Please design the cross member that carries the lower end of a sloping slide in a welded booth.

Datum: floor and middle of the bay. Two side rails, 60 mm square, run front to rear with their inner faces at x ±625 and undersides at z 840. The bearer is welded under them. Two steel saddles, each with a 50 x 40 mm foot, are welded on its top at x ±400, also at z 840; their middles lie 458 mm behind the booth's front.

Each saddle brings 400 N straight down. If the drive belt breaks, the slide runs into its buffers and each saddle adds 5 kN forward and down, at 25° to the horizontal. That may bend nothing for good. Dry indoor use, coated with the frame; 12 a year.

The saddles stand level with the rails' undersides, so a straight member hung under the rails does it without notches. At 1,350 mm it laps each 60 mm rail by 50 mm, which leaves an edge to weld along.

The broken belt decides the section. Each saddle then gives 4.5 kN forward and 2.5 kN down, about 250 mm from the middle of the weld. The moments are 1,130 and 630 N m. On 60 x 60 x 3 tube, about 12,000 mm³ either way, they add up to about 150 MPa, against 235 MPa for S235. A square hollow section suits this, since the larger load is sideways and the saddles also twist it; a flat bar or channel would be weak in one of these.

The tube is sawn square and has one 4.2 mm vent in the middle of its underside.

The model, in CadQuery:

```python
"""Front bearer. The origin is the middle of the tube, 810 mm above the floor and 458 mm behind the booth's front."""

import cadquery as cq

TUBE, TUBE_WALL, TUBE_R = 60, 3, 4
HALF = TUBE / 2
FRONT_BEARER = 1350
WELD_VENT = 4.2


def rail(length, wide=TUBE, high=TUBE, radius=TUBE_R, wall=TUBE_WALL):
    """A hollow section along x."""
    outside = cq.Workplane("XY").box(length, wide, high).edges("|X").fillet(radius)
    inside = (
        cq.Workplane("XY")
        .box(length, wide - 2 * wall, high - 2 * wall)
        .edges("|X")
        .fillet(radius - wall)
    )
    return outside.cut(inside)


vent = cq.Workplane("XY", origin=(0, 0, -HALF)).circle(WELD_VENT / 2).extrude(TUBE_WALL + 1)

result = rail(FRONT_BEARER).cut(vent)
```
